- Right-hand corner upright of a chiller cabinet, for either end, seen from outside.
- Datum: outer corner at the foot. a runs inward from the side skin, b inward from the end skin, z up.
- It stands between base floor, z 0, and roof, z 1231; their corners have 8 mm radius. Their ledges, z 26 to 28 and 1200 to 1202, begin at a 35.5 and b 40.5.
- Flush panels begin at a 36 (13 deep) and b 41 (16 deep).
- Parts 19 behind the side skin, M5 at b 52: z 44, 665, 1153, 1187.
- Parts 19 behind the end skin, M5 at a 49: z 44, 1187; electrical box, one end only, z 353, 593.
- End rail, 15 behind the end skin: M5, a 49, z 718. Panel standoffs, M5: a 49, z 293, 1147.
- Door, one end only: two weld-on hinges, pins at a 30 and 5.5 outside the end skin. Their lower halves are welded to the post's end face, z 343 to 373 and 588 to 618.
- Load: about 60 kg, shared by six posts.
- 1,200 a year, indoors.

Each post ties base, deck and roof together and gives the panels a recess to lie in. It is laser-cut from 2 mm DC01 sheet, folded and powder-coated.

The outer faces are 35 and 40 mm wide. Each then steps back 17 mm to a 23 mm flange. That depth leaves 1 mm behind the 16 mm side panel, and with the sheet's 2 mm the back of the flange meets the parts that lie 19 mm in. The outer corner has the 8 mm radius of base and roof.

Both flanges are cut away at foot and head, 3 mm clear of the ledges, which would otherwise run into them.

Every post has the holes for both ends of the cabinet. A few stay unused, but one folded part then fits both corners. Where the door hangs, the lower hinge halves are welded on before the post is coated.

Load does not set the thickness. If one post carried all 60 kg, its smallest section, about 187 mm² at the cut-away ends, would see 590 / 187 = 3 MPa.

CAD program (CadQuery, mm):

```python
"""Right post. The post to the right of either end, with its origin at the foot of its outer corner."""

import cadquery as cq

CLEAR = {3: 3.4, 4: 4.5, 5: 5.5, 6: 6.6, 8: 9}
CLINCH = {4: (5.4, 7.9, 2), 5: (6.4, 8.7, 2), 6: (8.7, 11, 4)}  # shank, body, height
STANDOFF_D = {3: 4.2, 4: 7.1, 5: 7.1}
HALF_W, HALF_L = 275, 515
BASE_Z, ROOF_Z = 75, 1310
FRAME_T = 2
REBATE = 17  # the posts' flanges lie this far behind the skin
SEAT = REBATE + FRAME_T  # and those of base and roof behind them
OPEN_X, OPEN_Y = 240, 475  # half the openings between the corner posts
POST_FLANGE = 23
CORNER_R = 8
SILL_Z = 105
HEAD_Z = 1277
FLOOR_Z = BASE_Z + FRAME_T
POST_SCREW_X = 226
POST_SCREW_Y = 463
SILL_SCREW_Z, DECK_SCREW_Z, RAIL_SCREW_Z, COVER_SCREW_Z, HEAD_SCREW_Z = 121, 742, 795, 1230, 1264
BOX_SCREW_Z = (430, 670)
UPPER_SCREW_Z = 1224
GAUGE_SCREW_Z = 370


def block(xs, ys, zs):
    size = [b - a for a, b in (xs, ys, zs)]
    return cq.Workplane("XY", origin=(xs[0], ys[0], zs[0])).box(*size, centered=False)


end, side = OPEN_X - HALF_W, HALF_L - OPEN_Y
end_hole, side_hole = POST_SCREW_X - HALF_W, HALF_L - POST_SCREW_Y
height = ROOF_Z - FRAME_T - FLOOR_Z
corners = [(end - POST_FLANGE, REBATE), (end, REBATE), (end, 0), (0, 0), (0, side), (-REBATE, side), (-REBATE, side + POST_FLANGE)]
back = [
    (end - POST_FLANGE, SEAT),
    (end + FRAME_T, SEAT),
    (end + FRAME_T, FRAME_T),
    (-FRAME_T, FRAME_T),
    (-FRAME_T, side - FRAME_T),
    (-SEAT, side - FRAME_T),
    (-SEAT, side + POST_FLANGE),
]
post = cq.Workplane("XY").polyline(corners + back[::-1]).close().extrude(height)

# inside and outside of each bend, with its inside radius
bends = [
    (corners[1], back[1], FRAME_T),
    (back[2], corners[2], FRAME_T),
    (back[3], corners[3], CORNER_R - FRAME_T),
    (back[4], corners[4], FRAME_T),
    (corners[5], back[5], FRAME_T),
]
for inside, outside, r in bends:
    post = post.edges(cq.selectors.NearestToPointSelector((*inside, height / 2))).fillet(r)
    post = post.edges(cq.selectors.NearestToPointSelector((*outside, height / 2))).fillet(r + FRAME_T)

for zs in ((0, SILL_Z + 3 - FLOOR_Z), (HEAD_Z - 3 - FLOOR_Z, ROOF_Z)):  # the flanges stop short of the ledges
    post = post.cut(block((end - POST_FLANGE, end + FRAME_T), (REBATE - FRAME_T, SEAT), zs))
    post = post.cut(block((-SEAT, FRAME_T - REBATE), (side - FRAME_T, side + POST_FLANGE), zs))

side_holes = (
    cq.Workplane("YZ", origin=(-REBATE, 0, 0))
    .pushPoints([(side_hole, z - FLOOR_Z) for z in (SILL_SCREW_Z, DECK_SCREW_Z, COVER_SCREW_Z, HEAD_SCREW_Z)])
    .circle(CLEAR[5] / 2)
    .extrude(-FRAME_T)
)
post = post.cut(side_holes)

for d, heights in (
    (CLEAR[5], (SILL_SCREW_Z, *BOX_SCREW_Z, HEAD_SCREW_Z)),
    (CLINCH[5][0], (RAIL_SCREW_Z,)),
    (STANDOFF_D[5], (GAUGE_SCREW_Z, UPPER_SCREW_Z)),
):
    end_holes = (
        cq.Workplane("XZ", origin=(0, REBATE, 0))
        .pushPoints([(end_hole, z - FLOOR_Z) for z in heights])
        .circle(d / 2)
        .extrude(-FRAME_T)
    )
    post = post.cut(end_holes)

result = post
```
